- Toothed half of a telescopic link that keeps a crimper from opening before the crimp is complete.
- Datum: the centre of its eye, which turns on a 7.4 mm journal on one handle; y runs along the link toward the pawl.
- It slides in a steel channel: walls 2.95 mm apart, back at x = 3.6, front lip at x = 10.7, inside bends 0.65 mm. When shut, the channel's mouth is at y = 11.2.
- The pawl turns about a shaft at x = 14.5, which is at y = 44.2 when shut and 69 when open. Its nose reaches 6.4 mm, with a 0.2 mm tip radius. A spring holds it pointing square at the rack.
- Must lock from 12 mm before shut, in steps of 2 mm or less, and free the pawl about 0.2 mm before shut. Open, the pawl must stand clear.
- Load 640 N in tension.
- 50,000 a year.

The pawl's reach sets the profile. The tooth crests run 4.3 mm from its shaft, so a 6.4 mm pawl can only pass leaning, and it locks against opening. Past the last tooth the edge drops by 2.5 mm. That gives 6.8 mm of room, and the pawl springs upright and lets go.

Nine teeth at 1.5 mm pitch lock over the last 12.5 mm. They are 0.55 mm deep with 0.15 mm radii, too fine to blank cleanly, so the rack is metal injection moulded in 42CrMo4, 2.66 mm thick, then hardened and blackened.

The release gap is the weak section, 4.04 mm wide, with 10.3 mm² left inside its chamfers. Tension gives 640 / 10.3 = 62 MPa. The load sits about 4.2 mm off the section's middle and adds some 390 MPa, which hardened alloy steel carries. That needs the channel's back behind the teeth: the pawl locks at a lean of 42° and pushes the rack against it with 640 / tan 42° = 710 N.

The shank is 6.54 mm wide, with its back corners chamfered to clear the channel's bends. The 7.5 mm eye is offset to one side, in line with its journal.

The model, in CadQuery:

```python
"""Rack, placed as it lies when the tool is stored, nearly shut.

The origin is the pin of the housing, the channel that the rack slides in, and y runs toward the eye.
The eye's centre, the brief's datum, is at x = -24.9, y = 53.96, and the brief's y runs the other way."""

import cadquery as cq
from math import acos, asin, atan2, cos, degrees, hypot, radians, sin, tan

SIDE = 22.3
PIVOT_Y = 22.3
PIVOTS = [(SIDE, PIVOT_Y), (-SIDE, PIVOT_Y)]
PLAY = 0.1
CORNER = 0.4
STORED = 1.95
SKEW = 1
RACK_PIN = (14.6, -42)
HOUSING_PIN = (17.6, -90)
THROW = 0.7
THROW_ANGLE = 144
ECCENTRIC = 7.4
CASE = 1.21
CASE_BEND = 0.65
CASE_BACK = -22.5
RACK, RACK_OFFSET, CREST, RELEASE_GAP, EYE = 2.66, -24.9, -14.7, 2.5, 12
TEETH, TOOTH_PITCH, TOOTH_H, TOOTH_FACE, TOOTH_R = 9, 1.5, 0.55, 0.48, 0.15
RELEASE = 0.2  # the rack's travel that is left when the pawl drops off the last crest
PAWL_AT = (-10.4, 6.2)
PAWL_REACH = 6.2
PAWL_TIP = 0.2


def turned(point, angle, about=(0, 0)):
    x, y, a = point[0] - about[0], point[1] - about[1], radians(angle)
    return about[0] + x * cos(a) - y * sin(a), about[1] + x * sin(a) + y * cos(a)


RACK_EYE = turned((RACK_PIN[0] + THROW, RACK_PIN[1]), THROW_ANGLE, RACK_PIN)


def ratchet_at(angle):
    """With the handles at this angle: the housing's pin, its lean, and how far along it the rack's eye lies."""
    (hx, hy), (rx, ry) = (turned(p, angle - SKEW, PIVOTS[0]) for p in (HOUSING_PIN, RACK_EYE))
    span = hypot(hx + rx, ry - hy)
    offset = asin(RACK_OFFSET / span)
    return (hx, hy), degrees(atan2(hx + rx, ry - hy) + offset), span * cos(offset)


REACH = ratchet_at(STORED)[2]
FACE, RAMP = atan2(TOOTH_FACE, TOOTH_H), atan2(TOOTH_PITCH - TOOTH_FACE, TOOTH_H)
SEAT = turned((PAWL_TIP / sin((RAMP + FACE) / 2), 0), degrees(RAMP - FACE) / 2)  # the pawl's tip, from a tooth's root
TILT = degrees(acos((PAWL_AT[0] - CREST + TOOTH_H - SEAT[0]) / PAWL_REACH))
LAST_ROOT = PAWL_AT[1] - PAWL_REACH * sin(radians(TILT)) - SEAT[1] + TOOTH_PITCH
PAWL_SWEEP = ((PAWL_REACH + PAWL_TIP + TOOTH_R) ** 2 - (PAWL_AT[0] - CREST + TOOTH_R) ** 2) ** 0.5
LAST_CREST = PAWL_AT[1] - PAWL_SWEEP + TOOTH_R + REACH - ratchet_at(0)[2] - RELEASE
RACK_BACK = CASE_BACK + CASE + 0.05  # the pawl presses the rack onto the housing's back
RACK_TEETH = [(x, LAST_ROOT + y - k * TOOTH_PITCH, TOOTH_R) for k in reversed(range(TEETH)) for x, y in ((CREST - TOOTH_H, 0), (CREST, TOOTH_PITCH - TOOTH_FACE))]
RACK_END = RACK_TEETH[0][1] - 0.8
RACK_OUTLINE = [
    (RACK_BACK, RACK_END, 0), (CREST - 1.2, RACK_END, CORNER), *RACK_TEETH, (CREST, LAST_CREST, TOOTH_R), (CREST - RELEASE_GAP, LAST_CREST, 0.8),
    (CREST - RELEASE_GAP, 12, 1), (CREST, 14, 1), (CREST, 43.8, 1), (-13.6, 45, 1), (-13.6, 49, 6), (-18, REACH + EYE / 2, 7),
    (RACK_OFFSET - EYE / 2, REACH + EYE / 2, 5.9), (RACK_OFFSET - EYE / 2, REACH - 5, 5), (RACK_BACK, 45.5, 1.5)]


def outline(corners):
    """A closed outline; a corner is its x, y and fillet radius, and the first one stays sharp."""
    points = [cq.Vector(x, y, 0) for x, y, _ in corners]
    shape = cq.Workplane("XY").moveTo(points[0].x, points[0].y)
    for before, corner, after, (_, _, r) in zip(points, points[1:], points[2:] + points[:1], corners[1:]):
        a, b = (before - corner).normalized(), (after - corner).normalized()
        half = a.getAngle(b) / 2
        start, end = corner + a * (r / tan(half)), corner + b * (r / tan(half))
        middle = corner + (a + b).normalized() * (r / sin(half) - r)
        shape = shape.lineTo(start.x, start.y).threePointArc((middle.x, middle.y), (end.x, end.y))
    return shape.close()


part = outline(RACK_OUTLINE).moveTo(RACK_OFFSET, REACH).circle((ECCENTRIC + PLAY) / 2).extrude(RACK)

# chamfers clear the housing's bends
chamfers = (
    cq.Workplane("XZ", origin=(0, RACK_END, 0))
    .pushPoints([(RACK_BACK, 0), (RACK_BACK, RACK)])
    .polygon(4, 2 * CASE_BEND)
    .extrude(RACK_END - 44)
)

result = part.cut(chamfers)
```
